- A safety bumper at the front of a slow vehicle slides 8 mm rearward when it touches something. Two of these parts guide its carrier on fixed horizontal pins, 400 mm apart.
- Datum: pin axis. The pin is 12 mm in diameter; the underside of its head lies 65 mm ahead of the carrier's front face. At rest, springs hold the part against that head.
- The part is fixed to the carrier's front face, which runs from 50 mm below to 44 mm above the axis. Toward the vehicle's middle, a switch begins 40 mm from the axis.
- A touch at one corner pushes that side in 8 mm while the other stays put. The carrier must not jam.
- The bumper's overhang puts about 2.5 N m on each part, in the vertical plane.
- Floor dust, no lubrication.
- 600 a year.

Jamming decides the shape. A closed bore with 0.4 mm of play over 65 mm would bind at 0.4/65 rad, when one side has moved only 2.5 mm more than the other across the 400 mm. The full 8 mm is needed.

So the pin runs in a groove that is open toward the outside. The groove is 12.4 mm wide, which holds the height, and 19 mm deep, with 1 mm between pin and floor. At full slew the block's ends move 32.5 x 8/400 = 0.65 mm sideways, and stay free.

Acetal slides dry on steel. The 2.5 N m makes a couple of about 40 N over the length, which is little for it.

The block is sawn from 50 x 30 mm bar, 65 mm long, then grooved and drilled. Two 6.6 mm holes run its whole length, 17 mm above and below the axis, for long M6 screws into the carrier. They leave 7.5 mm of wall beside the groove.

The part in OpenSCAD (millimetres):

```openscad
// Bumper guide. Slides on a shoulder screw. Its groove is open to the side, so that the carrier can slew without wedging.
//
// The screw's axis, the brief's datum, runs along y at x = 0, z = 12. x points up, and z from the groove's open side toward the vehicle's middle.

$fn = 96;
eps = 0.01;

CLEAR_6 = 6.6;
FRONT_X = -500;
CARRIER_X = -520;
CARRIER_T = 5;
GUIDE_L = 90;
GUIDE_W = 30;
GUIDE_H = 50;
GUIDE_GROOVE = [12.4, 19];
GUIDE_SCREWS = [[-17, 15], [17, 15]];

GUIDE_BLOCK_L = GUIDE_L + CARRIER_X - CARRIER_T - FRONT_X;

module guide_profile() {
    width = GUIDE_GROOVE[0];
    depth = GUIDE_GROOVE[1];
    difference() {
        translate([-GUIDE_H / 2, 0])
            square([GUIDE_H, GUIDE_W]);
        translate([-width / 2, -eps])
            square([width, depth + eps]);
        for (spot = GUIDE_SCREWS)
            translate(spot)
                circle(d = CLEAR_6);
    }
}

module guide() {
    rotate([90, 0, 0])
        linear_extrude(height = GUIDE_BLOCK_L, center = true)
            guide_profile();
}

guide();
```
